A robot's harness rises through the hollow shaft of its base reducer. That shaft spins at up to 3750 rpm, and the leads must never touch it. Please design the liner that keeps them apart. It turns with the turret, while the leads inside twist through 340°.

Heights are from the turret's underside, on the turning axis:
- The turret has a 44 mm counterbore, 5.1 deep, and above it a 38 H7 bore up to 11 mm.
- The reducer's output has a spigot of 44 mm with a 37 mm hole, which reaches 3 mm up into that counterbore.
- The spinning shaft has a 30 mm bore and ends 64.6 mm below.
- A harness clamp begins 67.9 mm below.

Thirteen leads and tubes pass, 2.5 to 5.5 mm across, with a total section of 157 mm². No lubricant can be added later. Yearly need: 800.

I turn this from acetal rod. It slides dry against the leads' sleeves and won't cut them, and a turned part needs no mould at this volume.

The shaft's 30 mm bore sets the outside at 28, which leaves 1 mm all round. With a 2 mm wall the bore is 24 mm, or 452 mm². The leads fill about 35% of it and can still shift as they twist.

The tube reaches 66.9 mm below the turret's underside. That is 2.3 past the end of the spinning shaft and 1 mm short of the clamp, so no lead can find the edge of the shaft.

At the top a collar, 6 mm long and 0.08 over its 38 mm bore, is pressed into the turret. Acetal creeps, so I don't trust the press alone. A rim 43.5 across and 2 thick lies between turret and spigot with 0.1 mm of play, and the tube can't drop even if the collar relaxes. Both mouths are chamfered, the upper one by 1.5 mm, where the leads bend away.

The part in CadQuery (millimetres):

```python
"""J1 guide tube. z = 0 is the floor of the turret's counterbore, 5.1 above the turret's underside."""

import cadquery as cq

LEAD = 0.5  # lead-in chamfer of seats

SPIGOT_D = 44  # spigot of the J1 reducer

TUBE1 = (28, 24, 38)  # J1 guide tube: outside, bore, collar
TUBE_RIM = 2  # a guide tube's rim is shut in between its link and the reducer's spigot


def tube_profile(sizes, spigot, collar, length):
    """A liner for a spinning bore: its collar, above z = 0, is pressed into the link, and its rim lies below."""
    outside, bore, seat, rim = sizes[0] / 2, sizes[1] / 2, sizes[2] / 2 + 0.04, spigot / 2 - 0.25
    return [
        (bore, 1 - length),
        (bore + 0.5, -length),
        (outside - 0.3, -length),
        (outside, 0.3 - length),
        (outside, -TUBE_RIM),
        (rim, -TUBE_RIM),
        (rim, 0),
        (seat, 0),
        (seat, collar - LEAD),
        (seat - LEAD, collar),
        (bore + 1.5, collar),
        (bore, collar - 1.5),
    ]


TUBE1_PROFILE = tube_profile(TUBE1, SPIGOT_D, 6, 72)

result = (
    cq.Workplane("XZ")
    .polyline(TUBE1_PROFILE)
    .close()
    .revolve(360, (0, 0, 0), (0, 1, 0))
)
```
